Grease must stay in a linear bearing, and workshop dust on its 16 mm h6 shaft must stay out. The seal sits in a 28 mm bore with a 0.4 mm chamfer at its mouth, between the bearing's end face and the end of the housing, 4 mm further out. It is carried by a spring steel insert that lies on the bearing's face, 0.6 mm thick, 26 mm outside, 19 mm inside and open over 86° at the bottom, where the shaft's support passes. The shaft slides through in both directions, and two seals together may add some 2 N of drag. It must hold in the bore by itself, yet come out with a lever for service. Temperature is 0 to 60 °C, and 80,000 are needed a year.

Nitrile rubber stands grease and this temperature range. It is moulded directly onto the steel insert, which gives the open ring the stiffness to press outward.

The rim is 28.5 mm across when free, so the bore squeezes it by 0.25 mm a side, and a tapered edge leads it in. It should hold with about 10 N against 1 N of lip drag; both figures are estimates to be tested.

The lip leans outward, away from the bearing, so it scrapes dust off the shaft ahead of the carriage. Its bore is 15.5 mm, 0.25 mm tight a side, and it ends in a 0.4 mm flat, which moulds more reliably than a sharp edge. A hollow between lip and rim lets the lip flex.

At 3.4 mm thick the seal stays 0.6 mm inside the housing's end. It follows the insert's 86° opening, so the gap over the support remains unsealed.

CAD program (build123d, mm):

```python
"""Seal. z = 0 is the bearing's end face, +z points out of the housing, and the bottom is toward -y."""

from build123d import *

SHAFT_D = 16
BUSH_D = 28
INNER_OPEN_ANGLE = 86  # open at the bottom, where the shaft's support passes
TIP_R = 0.5
INSERT_OD, INSERT_ID, INSERT_T = 26, 19, 0.6
SEAL_T, SEAL_WEB, SEAL_RIM, SEAL_LEAD = 3.4, 1.6, 1.4, 0.4
LIP_T, LIP_FLAT, LIP_SQUEEZE, RIM_SQUEEZE = 0.8, 0.4, 0.25, 0.25


def wedge(angle, toward=90):
    """A sector about the bush's axis that reaches well past the bush."""
    with BuildSketch() as sector:
        Polygon((0, 0), *[Vector(2 * BUSH_D, 0).rotate(Axis.Z, toward + a) for a in (-angle / 2, 0, angle / 2)], align=None)
    return sector.sketch


OPENING = wedge(INNER_OPEN_ANGLE, toward=-90)


def open_ring(outer, inner, thickness):
    with BuildPart() as ring:
        with BuildSketch() as blank:
            Circle(outer / 2)
            Circle(inner / 2, mode=Mode.SUBTRACT)
            add(OPENING, mode=Mode.SUBTRACT)
            fillet(blank.vertices().filter_by(lambda v: v.Y < -TIP_R), TIP_R)
        extrude(amount=thickness)
    return ring.part


def make_seal_insert():
    return open_ring(INSERT_OD, INSERT_ID, INSERT_T)


def seal_body():
    """The rim grips the housing's bore; the lip leans outward and wipes the shaft."""
    rim, lip, heel = BUSH_D / 2 + RIM_SQUEEZE, SHAFT_D / 2 - LIP_SQUEEZE, INSERT_ID / 2
    with BuildPart() as body:
        with BuildSketch(Plane.XZ.rotated((0, 0, INNER_OPEN_ANGLE / 2 - 90))):
            Polygon((heel, 0), (rim - SEAL_LEAD, 0), (rim, INSERT_T), (rim, SEAL_T), (rim - SEAL_RIM, SEAL_T),
                    (rim - SEAL_RIM - SEAL_LEAD, SEAL_WEB), (heel + LIP_T / 2, SEAL_WEB), (lip + LIP_T, SEAL_T),
                    (lip, SEAL_T), (lip, SEAL_T - LIP_FLAT), (heel, INSERT_T), align=None)
        revolve(revolution_arc=360 - INNER_OPEN_ANGLE)
    return body.part


with BuildPart() as seal:
    add(seal_body())
    add(make_seal_insert(), mode=Mode.SUBTRACT)

result = seal.part
```
